When a robot with a soft face speaks, people see into its mouth. It needs an upper row of teeth. They never bite. Datum: level with the eyes, on the head's centre plane; front towards −y, z up.

- They are glued under a flat palate at z −59, which spans y −84 to −62; glue line 0.05.
- The lips move in front; stay behind y −82.
- Mouth opening: 38 wide, upper edge at z −66 in the middle.
- Lower teeth come up to z −71.4 with the mouth shut, and must not touch.
- The upper row should just show below the lip when the mouth is at rest.
- Tooth-white right through, since the lips rub on it.
- 60 sets a year.

Fine edges, a smooth face and a colour that cannot rub off lead to printed resin in tooth white, with no paint.

The row is one curved band, 4 thick at the front, 46 across and 15 deep. That is wider than the 38 mm mouth, so its ends stay out of sight. The front stands at y −81, 1 mm inside the limit for the lips, and the bend is rounded so that the lips slide over it.

Its height runs from the glue line to z −68.6, or 9.55. At rest 2.6 shows under the upper lip, and 2.8 stays free above the lower teeth.

Separate teeth would be hard to line up and easy to lose. Five grooves, 0.6 wide, in the lower half of the front mark the gaps instead: one in the middle, 2 deep, one 7.5 to each side and one 14 to each side. The mouth is open to 19 each side, so without the outer two a blank 11 wide would show beside front teeth of 7. At 14 the face has curved back to y −77.5, and a cut that stops at y −79 like the other three would miss it by 1.5. The outer two therefore run back to y −76, which makes them 1.5 deep. Grooves at 19 would lie at the very corners of the mouth and are left out. The flat top is the whole gluing face.

CAD program (build123d, mm):

```python
"""Upper teeth."""

import math
from build123d import *

FAR = 600  # clear of any piece
CUT = Mode.SUBTRACT
X, Y, Z = (1, 0, 0), (0, 1, 0), (0, 0, 1)
AXES = {"x": Vector(X), "y": Vector(Y), "z": Vector(Z)}
sin, cos = (lambda a: math.sin(math.radians(a))), (lambda a: math.cos(math.radians(a)))


def across(axis, at):
    """The sketch plane square to an axis: (y, z) for x, (x, z) for y, (x, y) for z."""
    return {"x": Plane.YZ.offset(at), "y": Plane.XZ.offset(-at), "z": Plane.XY.offset(at)}[axis]


def box(u0, u1, v0, v1, r=0):
    return [(u0, v0, r), (u1, v0, r), (u1, v1, r), (u0, v1, r)]


def flipped(points):
    return [(-p[0], *p[1:]) for p in points]


def both(half):
    """A whole outline from its half at u >= 0."""
    return half + flipped([p for p in half if p[0]])[::-1]


def outline(points):
    """A closed wire through corners (u, v) or (u, v, radius); radii shrink where a side is too short for them."""
    corners, count, runs = [Vector(p[0], p[1]) for p in points], len(points), []
    sides = [(corners[k - 1] - here, corners[(k + 1) % count] - here) for k, here in enumerate(corners)]
    halves = [back.get_angle(on) / 2 for back, on in sides]
    reaches = [(p[2] if len(p) > 2 and half < 89.9 else 0) * cos(half) / sin(half) for p, half in zip(points, halves)]
    for k, (here, (back, on), half) in enumerate(zip(corners, sides, halves)):
        reach = reaches[k] and reaches[k] * min(1, back.length / (reaches[k] + reaches[k - 1]), on.length / (reaches[k] + reaches[(k + 1) % count]))
        back, on = back.normalized(), on.normalized()
        runs.append((here + back * reach, here + (back + on).normalized() * reach * (1 - sin(half)) / cos(half), here + on * reach) if reach else (here,))
    edges = [Edge.make_three_point_arc(*run) for run in runs if len(run) == 3]
    edges += [Edge.make_line(a[-1], b[0]) for a, b in zip(runs, runs[1:] + runs[:1]) if (a[-1] - b[0]).length > 1e-6]
    return Wire(edges)


def slab(axis, points, start, end, mode=Mode.ADD):
    """An outline, or several, extruded along an axis."""
    with BuildSketch(across(axis, start)) as sketch:
        for one in points if isinstance(points[0], list) else [points]:
            add(Face(outline(one)))
    extrude(sketch.sketch, end - start, dir=AXES[axis], mode=mode)


MOUTH_Z = -68
PALATE = -59
root = PALATE - 0.05
tip = MOUTH_Z - 0.6
front = -81

with BuildPart() as row:
    slab("z", both([(0, front), (14, front, 20), (23, front + 15), (19, front + 15), (12, front + 4, 16), (0, front + 4)]), root, tip)
    for xs, back in (((-7.5, 0, 7.5), 2), ((-14, 14), 5)):  # the outer two run further back, as the face does
        slab("y", [box(x - 0.3, x + 0.3, (root + tip) / 2, 2 * tip - root) for x in xs], -FAR, front + back, CUT)

result = row.part
```
